The travel gearbox of a tracked machine hangs ahead of two chassis rails, one bracket a side. Design the bracket; both sides use the same one.

Datum: the rail's front end, on its centreline; forward and up are positive, in mm.

1. The rail is a 60 mm square tube with 8 mm corner radii. The bracket joins its outer face.
2. The gearbox has three pads with M16 threads at (75, 75), (75, 135) and (145, 90). Their faces lie 1 mm inboard of the rail's outer face; shims fill the gap.
3. Keep clear of a round flange, 134 across, at (130, -20), and on one side of another, 124 across, at (98, 238).
4. The worst track recoil pushes the gearbox rearward with 15 kN on this side, along a line 20 below the datum.
5. Mud and stones strike it. 400 a year.

A flat plate does this, because rail face and gearbox pads lie almost in one plane. It is 10 mm S235, laser cut and welded to the rail over a 110 mm lap. Its lower edge lies 8 mm above the rail's underside, where the tube's flat face begins and a fillet weld can sit.

At the rail's end the plate is 108 mm high. The push passes 52 mm below its middle: 15,000 / 1,080 + 780,000 / 19,500 = 54 MPa.

The section to check is the neck below the bolts, from the upper edge's corner at (10, 92) to the hollow's corner at (82, 46). It is 85 mm wide, the push passes 89 mm below its middle, and 8.1 kN of the push stand square to it: 8,100 / 850 + 1,335,000 / 12,040 = 120 MPa. S235 yields at 235 MPa, so about half is left for shocks.

From the rail's end the plate rises over the axle flange in a hollow that clears it by about 4.5 mm, and ends in a lobe round the three bolts. The holes are 17.5 mm, so that M16 bolts still enter after the welds have pulled. Corners are rounded to 8 mm.

CAD program (build123d, mm):

```python
"""Gearbox cheek: x is forward and y is up, from the machine's origin; the brief's datum, the rail's front end, lies at (930, 260)."""

from build123d import *

CLEAR = {3: 3.2, 4: 4.5, 6: 6.6, 8: 9, 10: 11, 12: 13.5, 16: 17.5}
MOUNT_D, MOUNTS = 16, [(1005, 335), (1005, 395), (1075, 350)]
TUBE = 60
CROSS_Z = 200
RAIL_Z = CROSS_Z + TUBE
RAIL_TOP = RAIL_Z + TUBE / 2
CHEEK_T = 10


def outline(points, radius=0, holes=(), d=0):
    """A plate's outline with rounded corners and round holes of one size."""
    with BuildSketch() as plate:
        Polygon(*(points if sum(a[0] * b[1] - b[0] * a[1] for a, b in zip(points, points[1:] + points[:1])) > 0 else points[::-1]), align=None)
        if radius:
            fillet(plate.vertices(), radius)
        if holes:
            with Locations(*holes):
                Circle(d / 2, mode=Mode.SUBTRACT)
    return plate.sketch


def plate(points, t, radius=0, holes=(), d=0):
    with BuildPart() as flat:
        extrude(outline(points, radius, holes, d), t, dir=(0, 0, 1))
    return flat.part


low = RAIL_Z - 22

result = plate([(820, low), (980, low), (1012, 306), (1100, 322), (1100, 372), (1026, 418), (976, 418), (940, 352), (820, RAIL_TOP - 8)], CHEEK_T, 8, MOUNTS, CLEAR[MOUNT_D])
```
